- This gear takes the swivel motor's torque to the hollow input sleeve of a robot's main reducer.
- Datum: the top of the sleeve's flange, 170 mm across, with eight M8 threads on a 150 mm circle.
- Above the datum the sleeve continues as a pilot, 127.96 mm across and 28 mm high. A ball bearing sits directly on top of it, so nothing may stand higher than 28 mm.
- Mating pinion: module 2.5, 24 teeth, 20°, axis 160 mm away, teeth from 2 mm below the datum to 24 mm above.
- Torque: 263 N m at peak. Speed: 770 rpm.
- Runs in grease in a closed room 392 mm across.
- Yearly need: 300.

A centre distance of 160 mm with a 24-tooth pinion of module 2.5 leaves 2 × 160 / 2.5 − 24 = 104 teeth, 265 mm over the tips.

The rim is 22 mm wide, so the pinion overlaps it by 2 mm on each side. Peak torque puts 263 / 0.13 = 2.0 kN on a tooth and about 2,000 / (22 × 2.5 × 0.45) = 81 MPa at its root.

The middle is recessed to 172 mm across, which leaves a 10 mm web. The M8 heads sit down in that recess, below the top of the rim and well under the bearing. The web's 128 mm bore centres the gear on the sleeve, and eight 9 mm holes take the screws.

The blank is turned from 16MnCr5, drilled, hobbed and nitrided. Nitriding distorts little, so the flanks stay as hobbed and only the bore is ground.

The model, in CadQuery:

```python
"""Swivel gear."""

import math
import cadquery as cq

BREAK = 0.5
CLEARANCE = {8: 9}

SWIVEL_MODULE = 2.5
SWIVEL_TEETH = (24, 104)
SWIVEL_GEAR_W = 22
BACKLASH = 0.08


def tip(module, teeth):
    return module * (teeth + 2)


SUN_PILOT, SUN_PCD, SUN_BOLTS, SWIVEL_GEAR_WEB = 128, 150, 8, 10
SWIVEL_GEAR_RECESS = 172


def gap_half_angle(module, teeth, r, backlash):
    """Half the angle of an involute gap (20 degrees) at radius r."""
    pitch_r, angle = module * teeth / 2, math.radians(20)
    roll = math.acos(min(1, pitch_r * math.cos(angle) / r))
    return (math.pi * module / 4 + backlash / 2) / pitch_r - math.tan(angle) + angle + math.tan(roll) - roll


def gap_flank(module, teeth, backlash):
    """One flank of a hobbed gap as (radius, angle): the root that the hob's corner leaves, then the involute."""
    pitch_r, angle, corner = module * teeth / 2, math.radians(20), 0.25 * module
    deep = 1.25 * module - corner
    aside = math.pi * module / 4 + backlash / 2 - deep * math.tan(angle) - corner / math.cos(angle)
    root = []
    for slope in map(math.radians, (0, 25, 45, 58, 66)):
        along = deep * math.tan(slope)
        x, y = pitch_r - deep - corner * math.cos(slope), along + corner * math.sin(slope)
        root.append((math.hypot(x, y), math.atan2(y, x) - (along - aside) / pitch_r))
    low, high = root[-1][0] + 0.2 * module, pitch_r + 1.15 * module
    radii = [low + (high - low) * k / 4 for k in range(5)]
    return root + [(r, gap_half_angle(module, teeth, r, backlash)) for r in radii]


def tooth_gaps(module, teeth, z0, z1, backlash=BACKLASH):
    flank = [(r * math.cos(a), r * math.sin(a)) for r, a in gap_flank(module, teeth, backlash)]
    other = [(x, -y) for x, y in flank]
    gap = (
        cq.Workplane("XY", origin=(0, 0, z0))
        .moveTo(*flank[0])
        .threePointArc(flank[2], flank[4])
        .threePointArc(flank[7], flank[9])
        .threePointArc((math.hypot(*flank[-1]), 0), other[9])
        .threePointArc(other[7], other[4])
        .threePointArc(other[2], other[0])
        .close()
        .extrude(z1 - z0)
        .val()
    )
    return cq.Workplane("XY").newObject(
        [gap.moved(cq.Location((0, 0, 0), (0, 0, 1), k * 360 / teeth)) for k in range(teeth)]
    )


# (radius, z) of the blank, with the standing corners broken
tip_r = tip(SWIVEL_MODULE, SWIVEL_TEETH[1]) / 2
pilot_r, recess_r = SUN_PILOT / 2, SWIVEL_GEAR_RECESS / 2
blank = (
    cq.Workplane("XZ")
    .polyline(
        [
            (pilot_r + BREAK, 0),
            (tip_r - BREAK, 0),
            (tip_r, BREAK),
            (tip_r, SWIVEL_GEAR_W - BREAK),
            (tip_r - BREAK, SWIVEL_GEAR_W),
            (recess_r + BREAK, SWIVEL_GEAR_W),
            (recess_r, SWIVEL_GEAR_W - BREAK),
            (recess_r, SWIVEL_GEAR_WEB),
            (pilot_r + BREAK, SWIVEL_GEAR_WEB),
            (pilot_r, SWIVEL_GEAR_WEB - BREAK),
            (pilot_r, BREAK),
        ]
    )
    .close()
    .revolve(360, (0, 0, 0), (0, 1, 0))
)

bolt_holes = (
    cq.Workplane("XY")
    .polarArray(SUN_PCD / 2, 180 / SUN_BOLTS, 360, SUN_BOLTS)
    .circle(CLEARANCE[8] / 2)
    .extrude(SWIVEL_GEAR_W)
)

gear = blank.cut(tooth_gaps(SWIVEL_MODULE, SWIVEL_TEETH[1], 0, SWIVEL_GEAR_W)).cut(bolt_holes)

result = gear
```
